- An infrared receiver looks out through an opening in a robot's rear wall. This piece carries it and closes the part of the opening below it.
- Datum: the inner face of the wall (1.5 mm steel) and the lower edge of the opening, which is 56.6 mm wide.
- Receiver: 56 mm wide, 25 mm deep, 40 g. Its underside is 15 mm above the edge and its front is flush with the wall's outer face.
- It has two M3 threads in its underside, 32 mm apart and 17.5 mm in from the wall's inner face.
- Inside the wall, an insulating plate reaches up to 10 mm below the edge.
- The piece is seen from outside and painted with the wall.
- 300 a year.

One bend does both jobs. The level leg is a shelf under the receiver, and the upright leg lies behind the wall and fills the 15 mm of opening that would stay open.

It is 1.5 mm DC01, like the wall, so both weld and paint alike. At 40 g, strength does not matter.

The piece is 66 mm wide and overlaps the opening by 4.7 mm on each side. The upright leg runs 9 mm below the edge, enough to weld and still 1 mm clear of the insulating plate. The shelf is 28 mm deep and reaches 4.5 mm past the receiver's back.

Two 3.4 mm holes take M3 screws from below, so the receiver can be changed without touching the weld.

The part in build123d (millimetres):

```python
"""Dock bracket. The wall's inner face lies at y = 448.5, with the outside towards +y; the opening's lower edge lies at z = 156, and its middle at x = 0."""

import math
from build123d import *

LENGTH = 900
HALF_L = LENGTH / 2
SIDES = (-1, 1)
SKIN = 1.5
CLEAR = {3: 3.4, 4: 4.5, 5: 5.5, 6: 6.6, 8: 9, 16: 17.5}  # clearance holes, by thread size
SKIRT_TOP = 188
REBATE_H = 17
REBATE_Z = SKIRT_TOP - REBATE_H
DOCK_W = 56
DOCK_DEPTH = 25
DOCK_SILL = 156
DOCK_SCREWS = [(s * 16, HALF_L - 19) for s in SIDES]
Z = Vector(0, 0, 1)
LOW = (Align.CENTER, Align.CENTER, Align.MIN)
CUT = Mode.SUBTRACT


def aim(at, way):
    return Location(Plane(origin=at, z_dir=way))


def rounded(corners):
    """A face through corners (u, v) or (u, v, radius)."""
    points = [Vector(*c[:2]) for c in corners]
    ends, arcs = [], []
    for k, (p, corner) in enumerate(zip(points, corners)):
        r = corner[2] if len(corner) > 2 else 0
        a, b = (points[k - 1] - p).normalized(), (points[(k + 1) % len(points)] - p).normalized()
        half = math.radians(a.get_angle(b)) / 2
        ends.append((p + a * r / math.tan(half), p + b * r / math.tan(half)))
        arcs.append([Edge.make_three_point_arc(ends[k][0], p + (a + b).normalized() * (r / math.sin(half) - r), ends[k][1])] if r else [])
    edges = []
    for k, arc in enumerate(arcs):
        start, end = ends[k][1], ends[(k + 1) % len(ends)][0]
        edges += arc + ([Edge.make_line(start, end)] if (end - start).length > 1e-6 else [])
    face = Face(Wire(edges))
    return face if face.normal_at().Z > 0 else -face


def beside(path, t):
    """The path moved t to its left, with the radii that go with it."""
    points = [Vector(*c[:2]) for c in path]
    ways = [(b - a).normalized() for a, b in zip(points, points[1:])]
    out = []
    for p, corner, a, b in zip(points, path, [ways[0], *ways], [*ways, ways[-1]]):
        q = p + Z.cross(a + b) * t / (1 + a.dot(b))
        out.append((q.X, q.Y, corner[2] - t * math.copysign(1, a.cross(b).Z) if len(corner) > 2 else 0))
    return out


def strip(path, t):
    """Section of a bent sheet: the metal lies left of the path, whose corners carry the radius of that face."""
    return rounded([*path, *beside(path, t)[::-1]])


def pegs(spots, way, d, length, mode=Mode.ADD):
    with Locations(*[aim(s, way) for s in spots]):
        Cylinder(d / 2, length, align=LOW, mode=mode)


y = HALF_L - SKIN
with BuildPart() as bracket:
    extrude(Plane.YZ * strip([(y, DOCK_SILL - 9), (y, REBATE_Z, 2 * SKIN), (y - DOCK_DEPTH - 3, REBATE_Z)], SKIN), DOCK_W / 2 + 5, both=True)
    pegs([(x, y, REBATE_Z) for x, y in DOCK_SCREWS], -Z, CLEAR[3], SKIN, CUT)

result = bracket.part
```
